Inside the top of a sheet-metal cabinet, something has to carry a hanging tank. The datum is the cabinet's centre at its top edge.

1. The cabinet wall is 1.2 mm stainless sheet, 337.6 × 427.6 mm inside, with 18.8 mm inside corner radii.
2. The tank's flange comes down from above with twelve M4 studs: x = ±161 mm at y = −150, 0 and 150 mm; y = ±206 mm at x = −140, 0 and 140 mm. Flange nuts, 10 mm in diameter, tighten from below.
3. A soft seal and 11 mm spacer washers lie on the upper face, which must be flat and level with the wall's top.
4. Attachments on the tank's walls reach x = −150.5 mm and y = 188.5 mm, and must pass on the way in. So must the tank's floor, which reaches y = ±169.5 mm, and the drain, which runs back over 40 mm below the floor and ends at y = 237.8 mm.
5. One stud position may carry 265 N downward.
6. Build rate: 300 cabinets a year, one each. Spilled water may reach it.

This is a ledge, and a flat ring gives the seal one unbroken face. Four separate strips would put joints under it. I laser-cut the ring from 2.5 mm 304 stainless, weld it into the cabinet and coat it with the wall.

The outside follows the wall, 337.6 × 427.6 mm with 18.8 mm corners. The ring is 16 mm wide. That puts the studs 7.8 mm from the wall, near the middle of the ledge, with room for the nuts' flanges. The opening is 305.6 × 395.6 mm, so the tank's side attachment passes with 2.3 mm to spare. The drain reaches 40 mm past the opening's rear edge, so the tank can't go straight down. It starts 45 mm forward of its place, and moves back 20 mm once the drain's end is below the ring. From there the floor passes the ring's front edge with 3.3 mm to spare. The last 25 mm back, with the studs still above the ring, takes the drain out through a slot in the wall; then the tank drops 14 mm into place.

At one stud, 265 N acts 7.8 mm from the wall. If 30 mm of ledge carries it, the stress is 265 × 7.8 / (30 × 2.5² / 6) = 66 MPa, well inside the steel's yield.

The holes are 5.5 mm, so each M4 stud has 0.75 mm of play all round. Twelve welded studs need that to enter together.

The model, in CadQuery:

```python
"""Deck. The origin is at the centre of its underside, 2.5 mm below the cabinet's top edge."""

import cadquery as cq

WIDTH = 340
DEPTH = 430
CORNER = 20
SKIN = 1.2
INNER_W, INNER_L = WIDTH - 2 * SKIN, DEPTH - 2 * SKIN
DECK_W, DECK_T = 16, 2.5  # the ledge under the rim
DECK = INNER_W, INNER_L, CORNER - SKIN, DECK_W
RIM_STUDS = [(x, y) for x in (-161, 161) for y in (-150, 0, 150)] + [(x, y) for x in (-140, 0, 140) for y in (-206, 206)]
M5 = 5.5


def band(w, l, r, wide, t):
    """A rounded rectangular ring, by its outside."""
    outer = cq.Workplane("XY").rect(w, l).extrude(t).edges("|Z").fillet(r)
    inner = (
        cq.Workplane("XY")
        .rect(w - 2 * wide, l - 2 * wide)
        .extrude(t)
        .edges("|Z")
        .fillet(r - wide)
    )
    return outer.cut(inner)


ring = (
    band(*DECK, DECK_T)
    .faces(">Z")
    .workplane(origin=(0, 0, DECK_T))
    .pushPoints(RIM_STUDS)
    .hole(M5)
)

result = ring
```
